This cover closes the left side of a robot's upper arm, where the cable harness passes the elbow motor and enters the elbow joint. One per arm, 1,200 a year.

Datum: shoulder hinge z = 0, elbow hinge z = 305, x from the arm's middle plane, y rearward. The seat is flat at x -52 and starts at z 125. The cover continues the casting's skin, which bulges to x -62 between z 160 and 305. The skin's front and rear edges are at y -28.5 and 58 (z 160), -29 and 57 (z 205), -38 and 54 (z 250), and ±53 (z 305). Those are its widest, at the arm's middle plane. At the seat it has curved in to about -27 and 55, -27.5 and 54, -35 and 50, and ±49. It closes in a half circle about the elbow hinge.

Leads stand out to x -58.6 as laid, and must not be pinched or rubbed. Each has 10 mm to spare between its clamp below the hinge and its tie inside the elbow. M3 threads, 7.5 deep, lie at (y, z) = (-42.5, 310), (22, 342), (43, 253), (-26, 237), (47, 200) and (-21, 150). Indoors, 0 to 40 °C, IP40.

The leads decide the wall. With the skin at x -62, a 2 mm wall puts the inside at -60 and leaves about 1.3 mm over the outermost lead at the hinge. The leads' spare length must be laid inward, into the hinge's bore: bowed outward, it would reach the cover and rub. Injection-moulded PC-ABS gives that wall over the whole curved shape, with a smooth inside for the leads to lie near.

The cover is 228 mm long, from 0.8 mm above the seat's lower end to the top of its rim at z 354. The arm's front is cut back far more than its rear, so the outline is lopsided and the mould serves this side only.

Six M3 screws follow the edge. Each sits in a well with a 1.5 mm floor on the seat, and its boss stands inside the shell. Pressed-in steel sleeves carry the screw load past the plastic. M3 x 8 screws leave 6.5 mm for the 7.5 mm threads. The rim ends in a 0.5 mm straight land, so it isn't sharp where the skin runs out toward the seat.

The part in build123d (millimetres):

```python
"""Arm harness cover."""

import math
from collections import namedtuple
from functools import cache
from types import SimpleNamespace as Sizes
from build123d import *

J2_HEIGHT = 345
ARM_LENGTH = 305
FOREARM_LENGTH = 300
J4_SEAM = 164.5
J5_AT = FOREARM_LENGTH - J4_SEAM
DRAFT = 1.3
LEAN = math.tan(math.radians(DRAFT))
REACH = 100  # half the width of the block that trims the cover
BUTTON_HEAD = {2.5: (4.7, 1.4, 1.5), 3: (5.7, 1.65, 2), 4: (7.6, 2.2, 2.5)}
OUTPUT_PIN = Sizes(d=4, head=6, length=12, sunk=5, collar=())
WRIST_PIN = Sizes(d=4, head=4, length=12, sunk=5, collar=())
UNIT_25 = Sizes(od=115, flange=9, pcd=102, screws=12, m=4, start=15, body=90, spigot=90, depth=27.5, top=17, output=21, out_from=2.3, out_d=76, out_pcd=57,
                out_angles=range(15, 360, 30), pins=(0,), pin=OUTPUT_PIN, out_m=4, out_depth=6, shaft=35, in_d=42, in_end=-33.5, in_pcd=35.5, bore=29, grams=(1428, 420, 200))
UNIT_20 = Sizes(od=95, flange=8, pcd=84, screws=12, m=3, start=15, body=74, spigot=74, depth=25.5, top=15, output=19, out_from=2.3, out_d=62, out_pcd=46,
                out_angles=[22.5 + 45 * k for k in range(8)], pins=(0,), pin=OUTPUT_PIN, out_m=4, out_depth=6, shaft=26, in_d=34, in_end=-31.5, in_pcd=27.5, bore=21, grams=(938, 276, 95))
FLAT_17 = Sizes(od=66, flange=6.5, pcd=60.5, screws=6, m=2.5, start=30, body=55, spigot=0, depth=0, top=12, output=20, out_from=7, out_d=45, out_pcd=39,
                out_angles=(-24, 0, 24, 156, 180, 204), pins=(138,), pin=WRIST_PIN, out_m=3, out_depth=7.5, shaft=16, in_d=8, in_end=-4.5, in_pcd=0, bore=0, grams=(215, 155, 13))
MOTOR_400 = Sizes(watts=400, torque=1.27, square=60, corner=38.5, body=68, stack=24, length=95, cap=44, pilot=50, pcd=70, m=5, shaft=14, reach=19, socket=21, grams=(1350, 350))
MOTOR_200 = Sizes(watts=200, torque=0.64, square=54, corner=34, body=59, stack=18, length=84, cap=40, pilot=44, pcd=60, m=4, shaft=11, reach=20, socket=19, grams=(950, 230))
MOTOR_50 = Sizes(watts=50, torque=0.16, square=40, corner=26.5, body=40, stack=12, length=55, cap=30, pilot=30, pcd=46, m=3, shaft=8, reach=17, socket=14.5, grams=(420, 26))
Ball = namedtuple("Ball", "bore od width ball balls")
BEARING_60, BEARING_50, BEARING_40 = Ball(60, 78, 10, 4.5, 28), Ball(50, 65, 7, 3.75, 26), Ball(40, 52, 7, 3, 26)
J2_BELT = Sizes(pitch=5, length=375, width=9, driven=36, driver=24, at=10.3, start=-3.5, end=15.5)
J3_BELT = Sizes(pitch=5, length=410, width=9, driven=27, driver=19, at=10.3, start=-2, end=15.2)
J5_BELT = Sizes(pitch=3, length=213, width=6, driven=26, driver=25, at=-0.7)


def corners(u0, u1, v0, v1, r):
    """The four corner circles of a rounded rectangle."""
    return [(u0 + r, v0 + r, r), (u1 - r, v0 + r, r), (u1 - r, v1 - r, r), (u0 + r, v1 - r, r)]


def pitch_radius(belt, teeth):
    return teeth * belt.pitch / math.tau


def centres(belt):
    """The distance between the pulleys of an endless belt."""
    large, small = pitch_radius(belt, belt.driven), pitch_radius(belt, belt.driver)
    free = belt.length - math.pi * (large + small)
    return (free + math.sqrt(free ** 2 - 8 * (large - small) ** 2)) / 4


SHOULDER_ROWS = ((178, 66, 66, -66, 66, 2), (200, 66, 66, -66, 66, 2.15), (235, 66, 66, -65, 65, 2.8), (275, 66, 66, -63, 63, 4), (310, 66, 66, -63, 63, 5),
                 (J2_HEIGHT, 66, 66, -63, 63, 5.5))
ARM_ROWS = ((0, 49, 49, -63, 63, 10), (25, 48, 48, -59, 59, 8), (50, 45, 45, -50, 50, 6), (75, 41, 41, -40, 41, 4.6), (95, 43, 43, -35, 42.5, 4.4),
            (115, 51, 51, -31, 48, 5.4), (135, 61, 61, -28.5, 56, 7), (160, 62, 62, -28.5, 58, 7.5), (205, 62, 62, -29, 57, 7), (250, 62, 62, -38, 54, 6),
            (280, 62, 62, -49, 53, 6), (ARM_LENGTH, 62, 62, -53, 53, 6))
FOREARM_ROWS = ((-3, 41.5, 41.5, -41.5, 41.5, 2.8), (8, 41.5, 42, -41.5, 41.5, 3), (32, 38.5, 46.5, -42, 42, 4.4), (60, 38.5, 47.5, -42, 42, 5.5), (100, 38.5, 47.5, -42, 42, 6),
                (J5_AT, 38.5, 47.5, -42, 42, 6))
J2 = Sizes(z=J2_HEIGHT, unit=UNIT_25, bearing=BEARING_60, belt=J2_BELT, motor=MOTOR_400, motor_at=(0, J2_HEIGHT - centres(J2_BELT)), motor_face=38, motor_seat=(37.3, 31.5),
           radius=63, face=44.5, floor=49.5, seat=57, side=42, fork=(44.2, 271, 8.2), hole=65, pocket={1: 45, -1: 42.5}, channel={1: 32, -1: 29}, channel_floor={1: 49.5, -1: 52.5},
           lanes=[(48, corners(-38.5, 38.5, 228, 277, 6.5)), (42.5, corners(-38.5, 38.5, 228, 259, 6.5))], pcd=78, cup=96, cup_hole=62, journal=84, journal_pcd=75, journal_bore=52,
           stop=Sizes(radius=50.5, angle=42, span=50, width=14.3, depth=10, pad=Sizes(width=12, t=9.53, length=18), pin=(8, 24), pins=(-8, 8), m=5, screw=16, pcd=99, screws=(-20, 20)),
           swing=(-120, 120), clamp=(0, 296), anchor=21.5, cover_from=196, cover_screws=[(0, 396), (44, 318), (-44, 318), (41.5, 255), (-41.5, 255)])
J3_MOTOR_Y = 21
J3 = Sizes(z=ARM_LENGTH, unit=UNIT_20, bearing=BEARING_50, belt=J3_BELT, motor=MOTOR_200, motor_face=34, motor_seat=(31.3, 30.3),
           motor_at=(J3_MOTOR_Y, ARM_LENGTH - math.sqrt(centres(J3_BELT) ** 2 - J3_MOTOR_Y ** 2)),
           radius=53, face=41.5, floor=46.5, seat=52, side=39, fork=(41.2, 202, 8.2), hole=55, pocket={1: 39, -1: 36.5}, channel={1: 27, -1: 28}, channel_floor={1: 46.5, -1: 46.5},
           lanes=[(45, corners(-22, 10, 155, 203, 6.5)), (45, corners(-18, 10, 129.5, 170, 6.5)), (40.5, corners(-18, 10, 129.5, 160, 6.5))],
           pcd=66, cup=80, cup_hole=50, journal=72, journal_pcd=64, journal_bore=43,
           stop=Sizes(radius=43.5, angle=25, span=32, width=11.14, depth=7.5, pad=Sizes(width=9, t=6.35, length=11), pin=(6, 20), pins=(0,), m=4, screw=12, pcd=87, screws=(-10.5, 10.5)),
           swing=(-125, 155), clamp=(11, 228), anchor=18, cover_from=125, cover_screws=[(-42.5, 310), (22, 342), (43, 253), (-26, 237), (47, 200), (-21, 150)])
HATCH = Sizes(at=(0, 216), d=20, barb=21, flange=25, floor=64.7, t=1.2, wall=1.5, notch=5)  # belt inspection plug in the shoulder covers, with a notch to pry it out
J5 = Sizes(z=J5_AT, unit=FLAT_17, bearing=BEARING_40, belt=J5_BELT, motor=MOTOR_50, motor_at=(0, J5_AT - centres(J5_BELT)), motor_face=24,
           face=24.5, floor=29.5, seat={1: 36.5, -1: 31}, side=23, fork=(24.5, 94, 5.7), hole=52.5, pocket={1: 33.5, -1: 32.5}, channel={1: 29, -1: 29}, channel_floor={1: 29.5, -1: 29.5},
           journal=64, journal_pcd=58, journal_bore=35, journal_flange=2.5, journal_m=2.5, jacks=(0, 180), zero=(0, -36.5),
           stop=Sizes(radius=32, angle=270, span=14, width=6.38, depth=4, pad=Sizes(width=5, t=3.42, length=6), m=2.5, screws=(-15, 15)), swing=(-120, 120),
           cover_from=26, cover_screws=[(-14, 169), (35, 100), (-35, 100), (31, 36), (-31, 36)])
COVER = Sizes(wall=2, gap=0.3, end_gap=0.8, land=0.5, floor=1.5, room=0.7)  # the seam at the lower end has room for the gate's vestige, and the rim ends in a land
LIMITER = Sizes(outer=1.5, bore=0.3, tight=0.04)  # a steel sleeve in each screw hole of a cover takes the screw's load; over the thread's diameter


def at(side, height, spot=(0, 0)):
    """A place whose z looks out of one side, such as "-X"; spot lies on the two other axes."""
    k, origin, normal = "XYZ".index(side[1]), list(spot), [0, 0, 0]
    origin.insert(k, height)
    normal[k] = int(side[0] + "1")
    return Plane(origin, x_dir=(1, 0, 0) if k else (0, 1, 0), z_dir=normal).location


def prism(axis, face, start, end):
    plane, way = {"X": (Plane.YZ, Vector(1, 0, 0)), "Y": (Plane.XZ, Vector(0, 1, 0)), "Z": (Plane.XY, Vector(0, 0, 1))}[axis]
    return Solid.extrude(Pos(way * start) * (plane * face), way * (end - start))


def spun(axis, profile, spot=(0, 0)):
    """A solid of revolution through (radius, height) points."""
    return at("+" + axis, 0, spot) * Solid.revolve(Face(Wire.make_polygon([(r, 0, h) for r, h in profile])), 360, Axis.Z)


def section(z, left, right, front, back, fullness, over, pull):
    """A link's outline at z, drafted from the parting plane; over is how far it lies out on a round end."""
    middle = 0 if pull == "Y" else (front + back) / 2
    wide, deep, lean = (1 - over ** fullness) ** (1 / fullness), math.sqrt(1 - over ** 2), LEAN * min(fullness - 2, 1)
    points = []
    for k in range(32):
        turn = k * math.pi / 16
        turn += 0.15 * (1 - 2 / fullness) * math.sin(4 * turn)
        u, v, low, high = -wide * math.sin(turn), deep * math.cos(turn), 0.2, 1.5
        for _ in range(30):
            t = (low + high) / 2
            taper = lean * (math.hypot(t * u * right, 2) - 2) / (back - middle) if pull == "X" else 0
            low, high = (t, high) if abs(t * u) ** fullness + (math.hypot(t * v, over) + taper) ** fullness < 1 else (low, t)
        x, y = t * u * (right if u > 0 else left), t * v * (back - middle if v > 0 else middle - front)
        if pull == "Y":
            x -= lean * (math.hypot(y, 2) - 2) * t * u
        points.append(Vector(x, middle + y, z))
    return Wire([Edge.make_spline(points, periodic=True, parameters=list(range(33)))])


def even(rows, step=13):
    """Rows at even steps, on curves that pass through the given ones without overshooting."""
    gaps = [math.hypot(b[0] - a[0], max(abs(v - u) for u, v in zip(a[1:5], b[1:5]))) for a, b in zip(rows, rows[1:])]
    rates = [[(v - u) / h for u, v in zip(a, b)] for a, b, h in zip(rows, rows[1:], gaps)]
    level = [1] + [0] * 5
    slopes = [level, *([2 * p * q / (p + q) if p * q > 0 else 0 for p, q in zip(a, b)] for a, b in zip(rates, rates[1:])), level]
    out, count = [], round(sum(gaps) / step)
    for i in range(count + 1):
        s, k = i * sum(gaps) / count, 0
        while k < len(gaps) - 1 and s > gaps[k]:
            s, k = s - gaps[k], k + 1
        t, h = s / gaps[k], gaps[k]
        out.append([(1 + 2 * t) * (1 - t) ** 2 * a + t * (1 - t) ** 2 * h * p + t * t * (3 - 2 * t) * b + t * t * (t - 1) * h * q
                    for a, b, p, q in zip(rows[k], rows[k + 1], slopes[k], slopes[k + 1])])
    return out


@cache
def skin(rows, wheels=(), wall=0, pull="Y"):
    """A link's outside, or with a wall its inside; wheels names the ends (-1, 1) that are closed round a hinge."""
    rows = even(rows)
    near = [(rows[max(k - 1, 0)], rows[min(k + 1, len(rows) - 1)]) for k in range(len(rows))]
    walls = [[wall * math.hypot(1, (b[i] - a[i]) / (b[0] - a[0])) for i in (1, 2, 3, 4)] for a, b in near]
    rows = [(r[0], r[1] - w[0], r[2] - w[1], r[3] + w[2], r[4] - w[3], r[5], 0) for r, w in zip(rows, walls)]
    for way in wheels:
        end = rows[-1 if way > 0 else 0]
        rim = [(end[0] + way * (end[4] - end[3]) / 2 * over, *end[1:6], over) for over in (math.sin(math.radians(a)) for a in range(12, 85, 12))]
        rows = rows + rim if way > 0 else rim[::-1] + rows
    return Solid.make_loft([section(*row, pull) for row in rows])


def cover_forms(rows, joint, side, seat, m, hatch=None):
    """A side cover's outside and the room under it, which runs out through its open face."""
    wheels, start = (1, -1) if rows is ARM_ROWS else (1,), joint.cover_from + COVER.end_gap
    head, floor, far = BUTTON_HEAD[m][0] / 2 + COVER.room / 2, seat + COVER.floor, seat + 15
    notch = hatch and (hatch.at[0] + hatch.flange / 2 + 1, hatch.at[1])

    def zone(x, z):
        return prism("Y", Face(Wire.make_polygon([(side * x, z), (side * far, z + LEAN * (far - x)), (side * far, 5 * REACH), (side * x, 5 * REACH)])), -REACH, REACH)

    def along(profile, spot):
        return spun("X", [(r, side * x) for r, x in profile], spot)

    with BuildPart() as outside:
        add(skin(rows, wheels))
        add(zone(seat + COVER.land, start), mode=Mode.INTERSECT)
        extrude(outside.faces().filter_by(Plane.YZ)[0], COVER.land, dir=(-side, 0, 0))
        hole = (m + LIMITER.outer) / 2
        add([along([(0, seat), (hole, seat), (hole, floor), (head, floor), (head + 0.3, far), (0, far)], spot) for spot in joint.cover_screws], mode=Mode.SUBTRACT)
        if hatch:
            add(along([(0, seat), (hatch.d / 2, seat), (hatch.d / 2, hatch.floor), (hatch.flange / 2 + 0.2, hatch.floor), (hatch.flange / 2 + 0.4, far), (0, far)], hatch.at), mode=Mode.SUBTRACT)
            add(along([(0, hatch.floor), (hatch.notch / 2, hatch.floor), (hatch.notch / 2 + 0.2, far), (0, far)], notch), mode=Mode.SUBTRACT)
    with BuildPart() as room:
        add(skin(rows, wheels, COVER.wall))
        add(zone(seat - 1, start + COVER.wall), mode=Mode.INTERSECT)
        boss = head + 1.4
        add([along([(0, seat - 2), (boss, seat - 2), (boss + 0.4, far), (0, far)], spot) for spot in joint.cover_screws], mode=Mode.SUBTRACT)
        if hatch:
            add(along([(0, hatch.floor - hatch.wall), (hatch.flange / 2 + 1.5, hatch.floor - hatch.wall), (hatch.flange / 2 + 2, far), (0, far)], hatch.at), mode=Mode.SUBTRACT)
            add(along([(0, hatch.floor - hatch.wall), (hatch.notch / 2 + 1.5, hatch.floor - hatch.wall), (hatch.notch / 2 + 2, far), (0, far)], notch), mode=Mode.SUBTRACT)
    return outside.part, room.part


COVERS = {"Shoulder cover": (SHOULDER_ROWS, J2, 1, J2.seat, 3, HATCH),
          "Arm belt cover": (ARM_ROWS, J3, 1, J3.seat, 3), "Arm harness cover": (ARM_ROWS, J3, -1, J3.seat, 3),
          "Forearm belt cover": (FOREARM_ROWS, J5, 1, J5.seat[1], 2.5), "Forearm harness cover": (FOREARM_ROWS, J5, -1, J5.seat[-1], 2.5)}
name = "Arm harness cover"

outside, room = cover_forms(*COVERS[name])
with BuildPart() as shell:
    add(outside)
    add(room, mode=Mode.SUBTRACT)

result = shell.part
```
